Two sealed cable glands have to be held at the open end of a terminal box's lid. The plate for them is yours.

Heights count from the lid's rim, x from its centre line. The end face of the lid is about 72 mm wide, runs from 5 to 42 mm high and has its upper corners bevelled at 45° from 31 mm up. The opening in it runs from 8 to 37.5 mm high, between side walls 5 mm thick. M3 threads wait at x ±29, height 9.5, and at x 0, height 37, in bosses 8.8 mm across that reach from the walls into the opening and end flush with the end face. Between plate and lid lies a 2 mm rubber gasket, to be squeezed to 1.5 mm.

The glands have threads M25 × 1.5 and M16 × 1.5, 8 mm long, and hexagons of 27 and 19 mm. They clamp cable screens, so the plate must conduct to the lid. Site crews pull on the cables. The joint is IP65, and 2,500 are needed yearly.

Gland threads set the thickness: 6 mm gives four turns of the 1.5 mm pitch. A380, pressure die cast, conducts and lets both large holes be cored, so only about 0.6 mm a side is left to bore out before the tap.

The glands sit side by side, M25 at x 13, height 21, and M16 at x 15.5 on the other side, height 20. Their centres are 28.5 mm apart, which leaves 8 mm of metal between the threads and about 2 mm between the hexagons' corners. About 3 mm of metal remains below the M25.

Three round stops, 5.2 mm across and 1.5 mm high, surround the M3 screws and stand on the lid. They set the gasket's squeeze however hard a crew tightens the screws. They stay unpainted, so the cable screens have a metal path to the lid.

The outline follows the lid's end with its bevelled corners, about 2 mm inside it at the sides, with 2 mm corner radii.

The model, in CadQuery:

```python
"""Entry plate, drawn lying down: X runs across from the centre line and Y up from the lid's rim, seen from outside the box.

Z points out of the box, from the gasket face at 0; the stops reach down to -1.5.
"""

from math import radians, tan
import cadquery as cq

CLEAR = {3: 3.4, 4: 4.5, 5: 5.5}
GASKET_GAP = 1.5
DRAFT = 2
SKIM = 0.6  # machining stock on pressure die castings
BOX_W = 72
LID_EAVE = 31
HOOD_H = 42
HOOD_UNDER = 5
ENTRY_STOP_D = 5.2
ENTRY_T = 6
ENTRY_INSET = 2
ENTRY_SCREWS = [(-29, 9.5), (29, 9.5), (0, 37)]  # x and height
GLANDS = [(25, 13, 21), (16, -15.5, 20)]  # EN 60423 thread, x and height seen from outside the box


def lean(height, angle=DRAFT):
    """How far a drafted wall moves over its height."""
    return height * tan(radians(angle))


def both_sides(points):
    """The right half of a figure, and its mirror image."""
    return [*points, *[(-x, y) for x, y in reversed(points)]]


def hood_section(side=0, top=0, floor=-SKIM):
    """The outline of the lid's end, less a wall at the sides and at the top."""
    x, eave = BOX_W / 2 - side, LID_EAVE - lean(side, 22.5)
    shoulder = x - lean(eave)
    return both_sides([(x - lean(floor), floor), (shoulder, eave), (shoulder - (HOOD_H - top - eave), HOOD_H - top)])


def entry_outline():
    points = hood_section(ENTRY_INSET, ENTRY_INSET - 0.5, HOOD_UNDER + 0.3)
    return cq.Sketch().polygon([*points, points[0]]).vertices().fillet(2)


# the drafted plate, with the stock machined off its gasket face
stock = cq.Workplane("XY", origin=(0, 0, -SKIM)).box(BOX_W, HOOD_H, SKIM, centered=(True, False, False))
plate = (
    cq.Workplane("XY", origin=(0, 0, -SKIM))
    .placeSketch(entry_outline())
    .extrude(ENTRY_T + SKIM, taper=DRAFT)
    .cut(stock)
)

stops = cq.Workplane("XY").pushPoints(ENTRY_SCREWS).circle(ENTRY_STOP_D / 2).extrude(-GASKET_GAP)
plate = plate.union(stops)

for d, x, y in GLANDS:
    plate = plate.faces(">Z").workplane(origin=(0, 0, 0)).pushPoints([(x, y)]).hole(d)
plate = plate.faces(">Z").workplane(origin=(0, 0, 0)).pushPoints(ENTRY_SCREWS).hole(CLEAR[3])

result = plate
```
